The flexing wall of a DN 100 vacuum coupling is needed, 1,000 a year. Its two end edges lie 72 mm apart; from each edge inward, a steel ring with a 101.5 mm bore surrounds it for 6.5 mm, the last 0.9 mm rounded outward, measures 104 mm outside at that end, and is joined to that edge leak-tight. It may reach 130 mm outside and must leave a 90 mm bore. It moves ±12 mm along its axis, ±12° in bending or ±2.5 mm sideways, one at a time, for 8,000 cycles with vacuum inside, and also meets 0.4 bar over atmosphere. Closing it 5 mm may take 100 N. Dilute exhaust with traces of chlorides passes through, and bake-out is at 120 °C. The shop has lathes but no budget for forming dies.

One ply of 316L, 0.2 mm thick, resists pitting better than 304L and stays soft: at an estimated 12 N/mm, closing 5 mm takes 60 N. A 0.3 mm wall would take about 200 N.

Nine folds at 6.8 mm pitch reach 127 mm outside. Crests and roots are fully round, with outer radii of 2 and 1.4 mm, leaving 2.8 mm between folds. At 12 mm of travel each gap closes by 1.3 mm. Straight 5.4 mm cuffs, 101.4 mm outside, fit the rings and keep the welds off the flexing roots. The bore is 101 mm.

Without dies, the first plan was to spin a disc to a sleeve in two annealed stages, then roll the folds and trim the cuffs. The wall's area equals a 354 mm disc, a ratio of 3.5 to the cuff, where even three annealed stages allow only about 2.7. The shop can't make the sleeve this way, so the bellows must be bought, hydroformed from lengthwise-welded thin tube by a maker who has the dies. A forming trial there must come first, then pressure and cycle tests.

The part in CadQuery (millimetres):

```python
"""Bellows. One ply in round convolutions between two straight cuffs; a cuff's edge lies at z = 0."""

import cadquery as cq

LENGTH = 128  # the whole coupling, sealing face to sealing face, free
RECESS_DEPTH = 6  # from a sealing face to the steel tube behind it
STUB_L = 22  # that tube's length; the cuff's edge lies at its far end
RING_BORE = 101.5
CUFF_PLAY = 0.1  # on the diameter
BELLOWS_OD = 127
CONVOLUTIONS = 9
PITCH = 6.8
CREST_R = 2  # outside
PLY = 0.2  # thin enough for over 10,000 cycles of the full travel, bend or offset under vacuum (EJMA)
CUFF_D = RING_BORE - CUFF_PLAY
ROOT_R = PITCH / 2 - CREST_R
BELLOWS_Z = RECESS_DEPTH + STUB_L  # from a sealing face to the cuff's edge
BELLOWS_L = LENGTH - 2 * BELLOWS_Z
CUFF_L = (BELLOWS_L - CONVOLUTIONS * PITCH) / 2


def ply_body(depth):
    """The solid body within the bellows' profile from cuff to cuff, at that depth under its outer face."""
    cuff = CUFF_D / 2 - depth
    root, root_r = CUFF_D / 2 + ROOT_R, ROOT_R + depth
    crest, crest_r = BELLOWS_OD / 2 - CREST_R, CREST_R - depth
    profile = (
        cq.Workplane("XZ")
        .lineTo(cuff, 0)
        .lineTo(cuff, CUFF_L)
        .tangentArcPoint((root, CUFF_L + root_r), relative=False)
    )
    for n in range(CONVOLUTIONS):
        z = CUFF_L + (n + 0.5) * PITCH
        if n > 0:
            profile = profile.threePointArc((cuff, z - PITCH / 2), (root, z - crest_r))
        profile = (
            profile.lineTo(crest, z - crest_r)
            .threePointArc((crest + crest_r, z), (crest, z + crest_r))
            .lineTo(root, z + crest_r)
        )
    return (
        profile.tangentArcPoint((cuff, BELLOWS_L - CUFF_L), relative=False)
        .lineTo(cuff, BELLOWS_L)
        .lineTo(0, BELLOWS_L)
        .close()
        .revolve(360, (0, 0), (0, 1))  # the tube's lengthwise seam isn't drawn
    )


outside, inside = ply_body(0), ply_body(PLY)
bellows = outside.cut(inside)

result = bellows
```
